The litter basket of a beach cleaner has a floor that hinges at the rear and drops open at the front by 70°. We need the wall that closes each end of this floor and swings with it.

From the hinge axis, (forward, up) in mm: the floor's sheet lies 24 below the axis, rises forward at 4° and is 344 long, with a short upturned nose. A rear lip leans back to (-48, 76). The fixed front wall's inner face runs from about (364, 10) up to (339, 71). Litter is shed in from above at 82, off the edge of a sloping sheet that ends 7 beyond the floor's end. A 48 mm round hinge boss passes through your piece. The machine's frame is 10 beyond the floor's end. The basket carries 60 kg of wet litter. Salt and sand; 240 a year.

Between the floor's end and the frame there are 10 mm, so the wall is a flat plate: 4 mm S235, which leaves 6 mm to the frame and 3 mm to the edge that sheds the litter. Laser cutting gives the outline in one pass, and it is welded to floor, lip and boss. Against the salt, the welded basket gets powder paint over a zinc-rich primer.

It covers the whole end of the basket, about 408 mm long, from the lip to the floor's nose. Its top is 77 mm above the hinge axis, level with the lip and 5 mm under the place where litter is shed in. The front edge leans back like the fixed wall and keeps about 4 mm from it. As the floor drops, this edge moves down and away from the wall, so it can't jam. The rear top corner first rises, to 88 mm above the hinge axis. That is 6 mm higher than the edge that sheds the litter, which it passes with those 3 mm at its side.

Round the hinge the plate has 28 mm radius, 4 mm more than the boss, for the weld. The hole is 48.3 mm, so the boss slips in. With the weight shared by floor and hinge, 60 kg hardly loads the plate.

The part in build123d (millimetres):

```python
"""Basket cheek. y runs forward and z up; the hinge axis lies at BASKET, (55, 53), not at the origin."""

import math
from build123d import *

WELD_GAP = 0.3  # on the diameter, where a round piece is welded into a cut hole
LEAN = 3  # degrees nose down at work
PIN_HEAD_D = 56
BOSS_D = 48
BASKET_TUBE_D = 48.3
BASKET = (55, 53)
BASKET_CHEEK_T = 4
BASKET_TOP = 130
BASKET_FLOOR = -BASKET_TUBE_D / 2
BASKET_RISE = 4
BASKET_L = 344
BASKET_WALL = (421, 63)
BASKET_WALL_SLOPE = 68
SIFTER = Rot(-LEAN, 0, 0)
FLOOR = Pos(0, *BASKET) * Rot(BASKET_RISE, 0, 0)
FRONT_WALL = Pos(0, *BASKET_WALL) * Rot(-BASKET_WALL_SLOPE, 0, 0)  # the wall lies at -y from its foot


def on_ground(y, z, frame=SIFTER):
    """A point given on a frame's own axes, as (y, z) on the program's."""
    p = (frame * Pos(0, y, z)).position
    return p.Y, p.Z


def wrap(circles):
    """The edges of a taut line round circles (u, v, radius), anticlockwise; radius 0 is a corner."""
    runs = []
    for (u, v, r), (p, q, s) in zip(circles, circles[1:] + circles[:1]):
        angle = math.atan2(q - v, p - u) - math.acos((r - s) / math.hypot(p - u, q - v))
        out = Vector(math.cos(angle), math.sin(angle))
        runs.append((Vector(u, v) + out * r, Vector(p, q) + out * s, Vector(p, q), s, angle))
    edges = []
    for (a, b, centre, r, angle), following in zip(runs, runs[1:] + runs[:1]):
        edges.append(Edge.make_line(a, b))
        middle = angle + (following[4] - angle) % math.tau / 2
        edges += [Edge.make_three_point_arc(b, centre + Vector(math.cos(middle), math.sin(middle)) * r, following[0])] if r else []
    return edges


def hull(circles):
    return Face(Wire(wrap(circles)))


def holes(points, d):
    return [Face(Wire.make_circle(d / 2, Plane((u, v, 0)))) for u, v in points]


nose, corner = on_ground(BASKET_L + 8, BASKET_FLOOR + 2, FLOOR), on_ground(-70, -12, FRONT_WALL)
with BuildPart() as cheek:
    with BuildSketch(Plane.YZ):
        add(hull([(*BASKET, PIN_HEAD_D / 2), (*nose, 8), (corner[0], BASKET_TOP - 6, 6), (14, BASKET_TOP - 6, 6)]))
        add(holes([BASKET], BOSS_D + WELD_GAP), mode=Mode.SUBTRACT)
    extrude(amount=BASKET_CHEEK_T)

result = cheek.part
```
